- Fixed housing of a robot's waist; 200 a year; indoors, coolant drips.
- Datum: waist axis, heights from the mounting face, angles anticlockwise from ahead.
- Foot, at 46: 416 circle, 45° steps from 22.5°; 8 mm dowels at 22.5° and 202.5°, M10 at the rest. Its outer rim, at 44, carries a foam ring 472 to 488 across, squeezed from 6 to 4 under the housing's rim.
- Reducer output, facing down at 122: 150 across; eight M10 on 118 from 0°; 8 mm dowel on 118 at 292.5°; grease way on 100 at 112.5°, fed from outside.
- Under it, a cable sleeve's flange, 72 × 4, bore 52, for twelve leads.
- Turntable above: 490 across, underside at 212, lip at radius 229 to 234 down to 204.
- Stop buffer at 270°, radius 190, seat at 125: steel core 48 × 22.2, two M10 24 apart radially; 21 kN sideways.
- Connector plate 270 × 110, 365 behind the axis, centred at 111; M4 at ±127 and 0, ±48. Behind it, an earth lug on an M4 screw in the housing.
- Zero plate ahead, at 205: two M3, 18 apart.
- Torque 950 N m, tilting moment 1,500 N m.

The drum carries the arm's torque and tilt from a 150 mm seat out to a 416 mm circle, and takes a hard blow on one side. Cast iron in sand gives the stiffness and makes wall, deck and connector box in one piece.

The mould parts in the deck, so draft runs both ways and the wall grows from about 5.5 mm at the rims to 8.5 at the deck. The deck is 7 mm thick. Eight ribs, 30 mm deep, run under it from the hub to the foot's bosses.

The buffer's core stands in a slot 5 mm deep, whose shoulder takes 21,000 / (48 × 5) = 88 MPa. The screws are thus spared the shear. The boss below runs into the wall, with two more ribs under the deck.

One core forms the connector box and its passage for the leads. The rim is faced at 210, which leaves 2 mm under the turntable. At the foot, one dowel has a round hole and the other a slot, so their spacing need not be exact.

CAD program (CadQuery, mm):

```python
"""Base drum."""

import math
import cadquery as cq

PITCH = {3: 0.5, 4: 0.7, 5: 0.8, 6: 1, 8: 1.25, 10: 1.5, 16: 2}  # ISO 261, coarse
CLEAR = {3: 3.4, 4: 4.5, 5: 5.5, 6: 6.6, 8: 9, 10: 11, 16: 18}  # ISO 273, medium
STOCK = 3  # on cast faces that are machined
DRAFT = 1.5
FACE_GROOVE = (2.381, 1.35)


def top(z, x=0, y=0):
    return cq.Plane((x, y, z), (1, 0, 0), (0, 0, 1))


def under(z, x=0, y=0):
    return cq.Plane((x, y, z), (1, 0, 0), (0, 0, -1))


def far(y, x=0, z=0):
    return cq.Plane((x, y, z), (1, 0, 0), (0, 1, 0))


def front(x, y=0, z=0):
    return cq.Plane((x, y, z), (0, 1, 0), (1, 0, 0))


def rear(x, y=0, z=0):
    return cq.Plane((x, y, z), (0, 1, 0), (-1, 0, 0))


def polar(r, angle):
    return r * math.cos(math.radians(angle)), r * math.sin(math.radians(angle))


def ring(circle, count, start=0.0):
    return [polar(circle / 2, start + 360 * k / count) for k in range(count)]


def grid(length, width, u=0, v=0):
    return [(u + a * length / 2, v + b * width / 2) for a, b in ((1, 1), (-1, 1), (-1, -1), (1, -1))]


def flip(at):
    """The same pattern, as the opposite face has it."""
    return [(u, -v) for u, v in at]


def broken(points):
    """An outline (r, z); a third number is the chamfer on that corner."""
    out = []
    for before, (r, z, *edge), after in zip(points[-1:] + points[:-1], points, points[1:] + points[:1]):
        here = cq.Vector(r, z)
        if edge:
            out += [(here + (cq.Vector(*p[:2]) - here).normalized() * edge[0]).toTuple()[:2] for p in (before, after)]
        else:
            out.append((r, z))
    return out


def spun(points, origin=(0, 0, 0)):
    """The outline (r, z), revolved about the vertical through a point."""
    return cq.Workplane("XZ", origin=origin).polyline(broken(points)).close().revolve(360, (0, 0, 0), (0, 1, 0))


def oblong(length, width, corner):
    return cq.Sketch().rect(length, width).vertices().fillet(corner)


def drafted(sketch, at, length, draft=DRAFT):
    """A sketch raised from a plane, with draft; a negative length goes the other way."""
    return cq.Workplane(at).placeSketch(sketch).extrude(length, taper=draft)


def raised(sketch, at, length):
    return cq.Workplane(at).placeSketch(sketch).extrude(length)


def holes(face, at, d, depth, kind="drill", blind=False, lead=0):
    """Like holes that go into a face. kind: drill, tap or ream. lead is the chamfer at the mouth."""
    end = [(0, -depth)]
    if blind:
        # The drill that goes before a tap or a reamer.
        if kind == "tap":
            core = math.ceil(10 * (d - PITCH[d]) - 1e-6) / 10
            drilled = depth + 2 * PITCH[d]
        else:
            core = round(d - (0.2 if d < 13 else 0.5), 1)
            drilled = depth + 1
        end = [(core / 2, -depth), (core / 2, -drilled), (0, -drilled - 0.18 * core)]
    mouth = [(d / 2 + lead + 1, 1), (d / 2, -lead)] if lead else [(d / 2, 1)]
    tool = spun([(0, 1), *mouth, (d / 2, -depth), *end]).val()
    return cq.Workplane(face).pushPoints(at).eachpoint(lambda loc: tool.moved(loc), True)


def tapped(face, at, m, depth):
    return holes(face, at, m, depth, "tap", True)


def clear(face, at, m, depth):
    return holes(face, at, CLEAR[m], depth)


def spot(face, at, d, height):
    """Spot faces, which rise from the face."""
    return cq.Workplane(face).pushPoints(at).circle(d / 2).extrude(height)


def seat(z, d, height, lead=0):
    """A round recess that rises from its floor; lead is the chamfer at its mouth, and a seat with one is an H7 fit."""
    r, h = d / 2, height
    mouth = [(r, h - lead), (r + lead + 0.2, h + 0.2), (0, h + 0.2)] if lead else [(r, h), (0, h)]
    return spun([(0, 0), (r, 0), *mouth], (0, 0, z))


def flat(face, length, width, height):
    """A faced rectangle, and the stock that comes off it."""
    return cq.Workplane(face).box(length, width, height, centered=(True, True, False))


CENTRE = [(0, 0)]
PIN_PLAY, PIN_TRAVEL, PIN_CHAMFER = 0.03, 2, 0.5


def pin_slot(face, at, d, depth, lead=PIN_CHAMFER, travel=PIN_TRAVEL):
    """Round-ended, along the radius of a face; lead is the chamfer at its mouth."""
    middle = face.toWorldCoords(at)
    mouth = cq.Workplane(cq.Plane(middle, middle - face.origin, face.zDir)).workplane(offset=1)
    w = d + PIN_PLAY
    wide, narrow = w + 2 * (lead + 1), w - 1
    chamfer = (
        mouth.slot2D(travel + wide, wide)
        .workplane(offset=-lead - 1.5)
        .slot2D(travel + narrow, narrow)
        .loft(ruled=True)
    )
    return cq.Workplane(mouth.plane).slot2D(travel + w, w).extrude(-depth - 1).union(chamfer)


ZERO_AT = ring(18, 2)

# hollow cycloidal reducer size 50C, ratio 32.5
CARRIER_D = 150
CARRIER_HOLES = ring(118, 8)
CARRIER_PIN_AT = ring(118, 1, 67.5)
GREASE_WAY = ring(100, 1, 247.5)
CARRIER_PIN = (8, 20)

BASE_R = 245
FOOT_SEAT = 46
IRON_WALL = 6
DRUM_BOSSES = ring(416, 8, 22.5)
DRUM_DOWELS_AT, DRUM_SCREWS_AT = DRUM_BOSSES[::4], [p for k, p in enumerate(DRUM_BOSSES) if k % 4]
BOSS_W, BOSS_PAD_R = 25, 11
DRUM_LOW, DRUM_TOP, DECK_Z, DECK_T = 48, 210, 116, 7
DECK_HUB_R, DECK_HUB_UNDER, DECK_SEAT, DECK_RIB_H, DECK_RING_R = 84, 104, 125, 32, 73
BOX_X, BOX_W, BOX_LOW, BOX_TOP = -365, 280, 52, 170  # connector box
BOX_OPENING, BOX_Z, BOX_PASSAGE = (236, 78), 111, (110, 42)
STOP_R, STOP_BOSS, STOP_SEAT, STOP_UNDER = 190, (56, 50), 125, 98
STOP_RIBS, STOP_RIB_T, STOP_RIB_H = (186, 212), 10, 40  # their distances from the axis
BUFFER_PITCH = 24
BUFFER_M = 10
BUFFER_AT = ring(BUFFER_PITCH, 2)
SLOT_W, SLOT_DEPTH = 22.3, 5  # the buffer's core stands in a slot, whose shoulders take the blow
SLEEVE_BORE = 52
SLEEVE_FLANGE = (72, 4)
CARRIER_Z = DECK_SEAT - 3


def stop_face(lift=0):
    return cq.Plane((0, -STOP_R, STOP_SEAT + lift), (0, 1, 0), (0, 0, 1))


DRUM_CLAMPS = holes(top(DECK_Z + DECK_T / 2), ring(400, 4, 45), 10, DECK_T, "tap")  # they hold it on the mill, and are plugged
DRUM_DRAIN = holes(far(BASE_R + 1, 0, DECK_Z + DECK_T), CENTRE, 6, 14)  # what gets past the turntable's lip leaves here
DRUM_SEATS = [
    seat(DECK_SEAT, 2 * DECK_HUB_R + 4, STOCK + 1),
    seat(CARRIER_Z, CARRIER_D, 3, 0.8),
    seat(CARRIER_Z - SLEEVE_FLANGE[1], SLEEVE_FLANGE[0], SLEEVE_FLANGE[1], 0.5),
    seat(DECK_HUB_UNDER - 3, SLEEVE_BORE + 4, 18),
]
RIM_IN, RIM_OUT = BASE_R - IRON_WALL - 4, BASE_R + 4
DRUM_RIM = spun([(RIM_IN, 0), (RIM_OUT, 0), (RIM_OUT, STOCK + 1), (RIM_IN, STOCK + 1)], (0, 0, DRUM_TOP))  # faced, like the turntable's over it, for the running gap
DRUM_STOP = tapped(stop_face(), BUFFER_AT, BUFFER_M, 17)
DRUM_STOP_FLAT = flat(stop_face(SLOT_DEPTH), STOP_BOSS[0] + 2, STOP_BOSS[1] + 2, STOCK + 1)
DRUM_STOP_SLOT = flat(stop_face(), STOP_BOSS[0] + 2, SLOT_W, SLOT_DEPTH + 1)
# For a dowel's free half, in the link that the reducer's pilot centres.
DRUM_PIN = pin_slot(top(CARRIER_Z), flip(CARRIER_PIN_AT)[0], CARRIER_PIN[0], CARRIER_PIN[1] / 2 + 0.5, travel=PIN_TRAVEL / 2)
DRUM_NIPPLE = holes(far(BASE_R + 1, 0, 75), CENTRE, 8, 8, "tap")
DRUM_INLET = tapped(under(DECK_HUB_UNDER), GREASE_WAY, 8, 9)
DRUM_INLET_SEAT = spot(under(DECK_HUB_UNDER), GREASE_WAY, 18, 3)
DRUM_INLET_WAY = holes(under(DECK_HUB_UNDER), GREASE_WAY, 4, CARRIER_Z - DECK_HUB_UNDER)
GROOVE_R, (GROOVE_W, GROOVE_DEPTH) = 7 / 2, FACE_GROOVE  # for an O-ring
DRUM_GROOVE = spun(
    [(GROOVE_R, -GROOVE_DEPTH), (GROOVE_R + GROOVE_W, -GROOVE_DEPTH), (GROOVE_R + GROOVE_W, 1), (GROOVE_R, 1)],
    (*flip(GREASE_WAY)[0], CARRIER_Z),
)
ZERO_R = BASE_R - 1.4
# The flat on a rim that takes a zero plate, and its two screw holes.
ZERO_FACE = front(ZERO_R, 0, DRUM_TOP - 5)
DRUM_ZERO = [flat(ZERO_FACE, 60, 12, STOCK + 1), holes(ZERO_FACE, ZERO_AT, 3, 6, "tap")]
DRUM_CARRIER = clear(top(CARRIER_Z), flip(CARRIER_HOLES), 10, 20)
DRUM_CARRIER_SEATS = spot(under(DECK_HUB_UNDER), CARRIER_HOLES, 18, 3)
DRUM_SCREWS = tapped(under(FOOT_SEAT), flip(DRUM_SCREWS_AT), 10, 19)
# For the free ends of two dowels.
DRUM_DOWELS = [
    holes(under(FOOT_SEAT), flip(DRUM_DOWELS_AT)[:1], 8 + PIN_PLAY, 13, "ream", True, lead=PIN_CHAMFER),
    pin_slot(under(FOOT_SEAT), flip(DRUM_DOWELS_AT)[1], 8, 13),
]
PANEL_SCREWS_AT = grid(254, 96) + ring(96, 2, 90)
DRUM_PANEL = holes(rear(BOX_X, 0, BOX_Z), PANEL_SCREWS_AT, 4, 9, "tap")
EARTH_FACE = rear(-BASE_R - 1, -85, 135)
DRUM_EARTH = tapped(EARTH_FACE, CENTRE, 4, 8)  # on a boss inside the box


def drum_core(r):
    return cq.Workplane("XY").circle(r).extrude(2 * DRUM_TOP, both=True)


def radial_boss(reach):
    """One of the eight bosses that join foot and drum, run out into the wall."""
    r, w = math.hypot(*DRUM_BOSSES[0]), BOSS_W / 2 + 1
    return (
        cq.Workplane(top(DECK_Z))
        .moveTo(reach, -w)
        .lineTo(r, -w)
        .threePointArc((r - w, 0), (r, w))
        .lineTo(reach, w)
        .close()
        .extrude(DRUM_LOW + 2 - DECK_Z, taper=1)
    )


def base_drum_skin():
    """Parted in the deck. The connector box runs on past its rear face, as the core's print."""
    low, high, deck = DECK_Z - DRUM_LOW, DRUM_TOP - DECK_Z, DECK_T / 2
    rim = BASE_R - IRON_WALL
    hub_top, hub_low, bore = DECK_SEAT + STOCK, DECK_HUB_UNDER - 2, SLEEVE_BORE / 2 - 2
    ring_low = DECK_Z - deck - DECK_RIB_H
    part = spun([
        (BASE_R + 1, DECK_Z), (BASE_R + 1 - high / 55, DRUM_TOP + STOCK), (rim, DRUM_TOP + STOCK), (rim - high / 55, DECK_Z + deck, 4),
        (DECK_HUB_R + 3, DECK_Z + deck), (DECK_HUB_R, hub_top), (bore + 0.5, hub_top), (bore, DECK_Z), (bore + 0.5, hub_low),
        (DECK_RING_R - 1, hub_low), (DECK_RING_R, ring_low), (DECK_RING_R + IRON_WALL, ring_low), (DECK_RING_R + IRON_WALL + 1, DECK_Z - deck, 4),
        (rim - low / 55, DECK_Z - deck, 4), (rim, DRUM_LOW), (BASE_R + 1 - low / 55, DRUM_LOW, 1),
    ])
    ribs = (
        cq.Workplane(top(DECK_Z))
        .polarArray(DECK_RING_R + 3 + 125 / 2, 22.5, 360, 8)
        .rect(125, IRON_WALL + 1)
        .extrude(ring_low + 2 - DECK_Z, taper=DRAFT)
    )
    part = part.union(ribs)
    boss = radial_boss(BASE_R - 4)
    for k in range(8):
        part = part.union(boss.rotate((0, 0, 0), (0, 0, 1), 22.5 + 45 * k))
    pads = (
        cq.Workplane(top(DRUM_LOW + 3))
        .pushPoints(DRUM_BOSSES)
        .circle(BOSS_PAD_R + 1)
        .extrude(FOOT_SEAT - STOCK - DRUM_LOW - 3, taper=3)
    )
    part = part.union(pads)

    tie = oblong(STOP_BOSS[1] + 30, 2 * STOP_BOSS[0] + 20, 20)
    tie_face = top(DECK_Z, 0, -STOP_R - STOP_BOSS[0] / 2)
    stop = (
        drafted(tie, tie_face, STOP_SEAT - 1 - DECK_Z, 30)
        .union(drafted(tie, tie_face, STOP_UNDER - DECK_Z, 20))
        .union(drafted(oblong(*STOP_BOSS, 10), stop_face(-2), SLOT_DEPTH + STOCK + 2))
    )
    for r in STOP_RIBS:
        rib = oblong(2 * r * math.tan(math.radians(22.5)), STOP_RIB_T, 2)
        stop = stop.union(drafted(rib, top(DECK_Z, 0, -r), -deck - STOP_RIB_H))
    part = part.union(stop.intersect(drum_core(BASE_R - 3)))

    plan = [(BOX_X - 40, -BOX_W / 2), (-150, -BOX_W / 2), (-150, BOX_W / 2), (BOX_X - 40, BOX_W / 2)]
    upper = cq.Workplane(top(DECK_Z)).polyline(plan).close().extrude(BOX_TOP - DECK_Z, taper=DRAFT)
    lower = cq.Workplane(top(DECK_Z)).polyline(plan).close().extrude(BOX_LOW - DECK_Z, taper=DRAFT)
    box = upper.union(lower).faces(">Z or <Z").edges("|X").fillet(8)
    return part.union(box.cut(drum_core(BASE_R - 3)))


def base_drum_room():
    """The inside of the connector box, its opening and its passage under the deck."""
    wide, high = BOX_W - 2 * IRON_WALL - 2, BOX_TOP - BOX_LOW - 2 * IRON_WALL
    passage = front(-BASE_R - 12, 0, DECK_Z - DECK_T / 2 - 5 - BOX_PASSAGE[1] / 2)
    return (
        raised(oblong(wide, high, 5), front(BOX_X + 9, 0, BOX_Z), 200)
        .cut(drum_core(BASE_R + 2))
        .cut(cq.Workplane(EARTH_FACE).circle(9).extrude(-25))
        .union(raised(oblong(*BOX_OPENING, 10), front(BOX_X - 1, 0, BOX_Z), 12))
        .union(raised(oblong(BOX_W + 10, high + 30, 5), rear(BOX_X, 0, BOX_Z), 45))
        .union(raised(oblong(*BOX_PASSAGE, 10), passage, 30))
    )


part = base_drum_skin().cut(base_drum_room())
part = part.cut(cq.Workplane(top(FOOT_SEAT)).rect(1000, 1000).extrude(-20))
for tool in (
    DRUM_RIM, *DRUM_SEATS, DRUM_STOP_FLAT, DRUM_STOP_SLOT, DRUM_STOP, DRUM_CARRIER_SEATS, DRUM_CARRIER, DRUM_PIN, DRUM_SCREWS, *DRUM_DOWELS, DRUM_PANEL, DRUM_EARTH, DRUM_CLAMPS,
    DRUM_INLET_SEAT, DRUM_INLET, DRUM_INLET_WAY, DRUM_GROOVE, DRUM_NIPPLE, DRUM_DRAIN, *DRUM_ZERO,
):
    part = part.cut(tool)

result = part
```
